A robot's cables run up the outside of its lower arm under a steel cover, then turn and pass through the arm. At that turn we need a piece that holds the cover off the arm and lets the cables through.

Take the arm's seat as datum. It has four M6 threads on a 53 mm circle, at 45° to the cover's length. In the centre lies the flange of a plastic sleeve, 42 mm across and 3 mm thick, which this piece has to keep down. The cover's underside is 67 mm above the seat, with the same four holes and 80 mm between its legs. The cables (12 and 9 mm side by side, with a 6 mm hose against them) arrive along the cover from the shoulder end and leave through the sleeve. Someone leaning on the cover's free end pulls or pushes here with 1.1 kN. Quantity: 500 a year.

The space is round and the cables need the middle, so the piece is a thick ring, turned from 6061-T6 tube: 66 mm outside, 31 mm bore, 67 mm long. It fits between the cover's legs with 7 mm on each side.

The four screws go right through cover and ring into the arm, in 6.6 mm holes. One set of screws holds everything, and the 1.1 kN is shared by four of them.

A recess in the foot, 42.2 mm across and 3.1 mm deep, takes the sleeve's flange. The ring therefore seats on the arm, with 0.1 mm left over the flange.

A slot 26 mm wide is milled 46 mm down from the cover's end, open toward the shoulder. The cables enter through it and turn down into the bore. The 21 mm closed ring left below the slot ties the foot together.

The part in CadQuery (millimetres):

```python
"""Stand off."""

import cadquery as cq

RUN = 0.1
LEAD_IN = 0.5
CLEAR = {3: 3.4, 4: 4.5, 5: 5.5, 6: 6.6, 8: 9, 10: 11, 12: 13.5}
STANDOFF_SEAT = 226
STANDOFF_D = 66
STANDOFF_BORE = 31
SLEEVE_FLANGE = (42, 3)
STRIP_Z = 293
STANDOFF_L = STRIP_Z - STANDOFF_SEAT

outer = STANDOFF_D / 2
bore = STANDOFF_BORE / 2
seat = SLEEVE_FLANGE[0] / 2 + RUN
seat_end = SLEEVE_FLANGE[1] + RUN

# The section as (radius, z)
stand_off = (
    cq.Workplane("XZ")
    .polyline([
        (outer - LEAD_IN, 0),
        (outer, LEAD_IN),
        (outer, STANDOFF_L - LEAD_IN),
        (outer - LEAD_IN, STANDOFF_L),
        (bore + LEAD_IN, STANDOFF_L),
        (bore, STANDOFF_L - LEAD_IN),
        (bore, seat_end + LEAD_IN),
        (bore + LEAD_IN, seat_end),
        (seat, seat_end),
        (seat, LEAD_IN),
        (seat + LEAD_IN, 0),
    ])
    .close()
    .revolve(360, (0, 0, 0), (0, 1, 0))
)

# Screws
screws = (
    cq.Workplane("XY", origin=(0, 0, -1))
    .polarArray(53 / 2, 45, 360, 4)
    .circle(CLEAR[6] / 2)
    .extrude(STANDOFF_L + 2)
)

# Cable slot
cable_slot = (
    cq.Workplane("XY", origin=(-25, 0, STANDOFF_L))
    .rect(44, 26)
    .extrude(-46)
    .edges("|Z")
    .fillet(9)
)

result = stand_off.cut(screws).cut(cable_slot)
```
